- In the rubber mount of a turn signal, this part takes the nut's force past the rubber and stops the lamp from turning.
- Datum: the face of the arm's stop flange.
- Inside: a 10 mm stud with two flats 8.5 mm apart.
- Outside: two rubber dampers, 16.7 mm thick together when free. With the bracket, 2.5 to 4 mm thick, they fill the space between flange and backing washer, and need 10 to 20% squeeze.
- Far end: a ground eyelet 0.8 mm thick, then the washer.
- Bracket hole: 21 mm with flats 16 mm apart. If the rubber tears, the lamp must still not spin in it.
- Load: 7.5 kN along the stud; 3 N m of twist. Carries 1.9 A.
- Damp and salt.
- 100,000 a year.

The length comes from the rubber. Flange and washer must stand 17.5 mm apart: that leaves 15.0 mm for the dampers on a thin bracket and 13.5 mm on a thick one, a squeeze of 10 to 19%. Less the eyelet, the sleeve is 16.7 mm long.

Outside it is 18 mm across with flats 12.5 mm apart. The flats key it in the rubber. As 18 mm is more than the 16 mm between the bracket's flats, it jams after about 20° if the rubber is gone. Inside, the hole is 10.2 mm with flats 8.7 mm apart, an easy slide on the stud. The thinnest wall is 1.9 mm.

The end area is about 129 mm², so the nut's force gives 58 MPa, modest for sintered steel. One section from end to end lets it be pressed from powder, flats included, with no machining. The outer corners are rounded 1 mm. The pores are sealed before zinc plating.

The model, in FreeCAD:

```python
"""Spacer sleeve."""

import math

import FreeCAD as App
import Part
from FreeCAD import Vector

SHOULDER_X = 112
M10 = 10
STUD_FLATS = 8.5
STUD_PLAY = 0.2
FLANGE_T = 2.5
DAMPER_T = 5.5
GROOVE_W = 4
PAD_T = 2.5
SLEEVE_D, SLEEVE_FLATS = 18, 12.5  # keyed in the rubber, and too wide to turn in the bracket's hole
EYELET_T = 0.8
STACK_X = SHOULDER_X + FLANGE_T
WASHER_X = STACK_X + 2 * DAMPER_T + GROOVE_W + PAD_T
EYELET_X = WASHER_X - EYELET_T  # behind the keyed washer, where the nut can't drag it round


def double_d(d, flats):
    """A circle with a flat at +y and at -y."""
    r, y = d / 2, flats / 2
    x = math.sqrt(r**2 - y**2)
    edges = [
        Part.LineSegment(Vector(-x, -y, 0), Vector(x, -y, 0)).toShape(),
        Part.Arc(Vector(x, -y, 0), Vector(r, 0, 0), Vector(x, y, 0)).toShape(),
        Part.LineSegment(Vector(x, y, 0), Vector(-x, y, 0)).toShape(),
        Part.Arc(Vector(-x, y, 0), Vector(-r, 0, 0), Vector(-x, -y, 0)).toShape(),
    ]
    return Part.Face(Part.Wire(edges))


def stud_hole():
    return double_d(M10 + STUD_PLAY, STUD_FLATS + STUD_PLAY)


length = Vector(0, 0, EYELET_X - STACK_X)
sleeve = double_d(SLEEVE_D, SLEEVE_FLATS).extrude(length)
sleeve = sleeve.makeFillet(1, [e for e in sleeve.Edges if e.BoundBox.ZLength > 1])
sleeve = sleeve.cut(stud_hole().extrude(length))

result = sleeve
Part.show(result)
```
